Job: a short post that bears the free edge of a sample too long for the trial stand beside it. It stands on a 60 mm wide slotted rail whose two slots are 30 mm apart, and users shift it along that rail or take it off.

Taking the rail's top as zero, the stand's surface is at 237.5 mm. The post, with a 3 mm end cap on it, should end 6 to 7 mm below that, which leaves room for a soft packing strip. It is held by two die-cast corner brackets, 28 mm wide each, side by side on one face, with M6 screws, which on the rail go into its slots. Load is 250 N down, a quarter of 100 kg. Ice and melt water fall on it. Forty a year.

The brackets' screws need a hold on the post as well as on the rail, so the post is a length of the same kind of slot profile: 60 x 60 mm in 6063, sawn square and anodised against the water. No hole is drilled, because the brackets' nuts sit in the slots and the cap presses into a core.

The 60 mm face is what two 28 mm brackets side by side need, and its slots, 30 mm apart, line up with the rail's. A 30 mm profile would take only one bracket and could twist on it.

The length is 228 mm. With the 3 mm cap the top is at 231 mm, 6.5 mm under the stand's surface. Strength decides nothing: 250 N on the four core bosses alone, about 430 mm², is 0.6 MPa.

The model, in CadQuery:

```python
"""Sample post."""

import math
import cadquery as cq

CELL = 30
CORE = 6.8
WEB = 2.2
CORNER = 2
SLOT_HALF = [(4.1, 0), (4.1, 2.2), (8.25, 2.2), (8.25, 5.2), (4.45, 9)]
SLOT_DEPTH = SLOT_HALF[-1][1]
LEG = 228


def mirrored(side):
    return side + [(-x, y) for x, y in reversed(side)]


def hollow_points():
    """The cross-shaped chamber between the slots and the core blocks."""
    wall = CELL - WEB
    arm = CELL / 2 - SLOT_HALF[3][0] - WEB
    # x + y along the sloping webs, which run at 45 degrees
    slope = 1.5 * CELL - sum(SLOT_HALF[3]) - WEB * math.sqrt(2)
    quarter = [
        (wall, arm),
        (slope - arm, arm),
        (slope - SLOT_DEPTH, SLOT_DEPTH),
        (SLOT_DEPTH, SLOT_DEPTH),
        (SLOT_DEPTH, slope - SLOT_DEPTH),
        (arm, slope - arm),
        (arm, wall),
    ]
    points = []
    for _ in range(4):
        points += quarter
        quarter = [(-y, x) for x, y in quarter]
    return points


post = (
    cq.Workplane("XY")
    .box(2 * CELL, 2 * CELL, LEG, centered=(True, True, False))
    .edges("|Z")
    .fillet(CORNER)
)

slot = cq.Workplane("XY").polyline(mirrored(SLOT_HALF)).close().extrude(LEG)
for angle in (0, 90, 180, 270):
    for x in (-CELL / 2, CELL / 2):
        post = post.cut(slot.translate((x, -CELL, 0)).rotate((0, 0, 0), (0, 0, 1), angle))

cores = cq.Workplane("XY").rarray(CELL, CELL, 2, 2).circle(CORE / 2).extrude(LEG)
hollow = cq.Workplane("XY").polyline(hollow_points()).close().extrude(LEG)

result = post.cut(cores).cut(hollow)
```
